This part carries the two folding blades of a 533 mm drone propeller and bolts to the motor.

Datum: the motor's flat top, 32 mm across, and its axis. A 6 mm shaft pilot stands up on the axis, 17.5 mm high. Two M3 threads lie 9 mm either side of it. The blades pivot in line with these, 21 mm either side. Each blade's eye is 16 mm wide. With its washers it fills 8.0 mm of height and turns on a 6 mm steel sleeve, clamped by an M4 screw from above. A 2 mm top plate covers both eyes and lies level across the middle.

At 5,100 rpm each blade pulls outward with 733 N, 11.8 mm above the motor. The blades must fold until they lie side by side. Dry outdoor use; six per aircraft, 18,000 a year.

Two 733 N pulls cancel across the hub, but each acts above the arm that holds it and bends it. With a 7.5 mm thick arm, and no help counted from the top plate, the section through the pivot hole sees about 6 N m: some 80 MPa of bending and 11 MPa of pull. 6061-T6 yields near 276 MPa. Accurate holes and balance matter, so the hub is milled from bar in two set-ups, then anodised.

In plan it is a slot shape, 55 x 13 mm. A boss in the middle rises 8.0 mm above the arms, exactly the blades' stack, so the top plate lies flat. The boss is 24 mm long: that leaves about 0.9 mm to the blade eyes and 1.4 mm of wall outside the M3 holes.

Each sleeve is let 1.5 mm into the arm, so the sleeve carries the blade's pull and the M4 thread below it only clamps.

CAD program (build123d, mm):

```python
"""Hub."""

from build123d import *

M3_CLEAR = 3.2
PAIR = (1, -1)
PILOT_D = 6
PIVOT_R = 21
HUB_SCREW_R = 9
HUB_W, HUB_SEAT, HUB_BOSS_L = 13, 7.5, 24
WAVE_H = 0.6
WASHER_T = 0.5
EYE_T = 6.4
HUB_H = HUB_SEAT + WAVE_H + 2 * WASHER_T + EYE_T
SLEEVE_D = 6
SLEEVE_SUNK = 1.5
CUT = Mode.SUBTRACT


def circles(plane, points, d):
    with BuildSketch(plane) as sketch:
        with Locations(*points):
            Circle(d / 2)
    return sketch.sketch


def level(z):
    return Plane.XY.offset(z)


HUB_HOLES = [(s * HUB_SCREW_R, 0) for s in PAIR]
PIVOT_HOLES = [(s * PIVOT_R, 0) for s in PAIR]


def hub_outline(span=2 * PIVOT_R):
    with BuildSketch() as sketch:
        SlotCenterToCenter(span, HUB_W)
    return sketch.sketch


with BuildPart() as hub:
    extrude(hub_outline(), HUB_SEAT)
    extrude(hub_outline(HUB_BOSS_L - HUB_W), HUB_H)
    for points, d in (([(0, 0)], PILOT_D), (HUB_HOLES, M3_CLEAR), (PIVOT_HOLES, 4)):
        extrude(circles(Plane.XY, points, d), HUB_H, mode=CUT)
    extrude(circles(level(HUB_SEAT), PIVOT_HOLES, SLEEVE_D), -SLEEVE_SUNK, mode=CUT)

result = hub.part
```
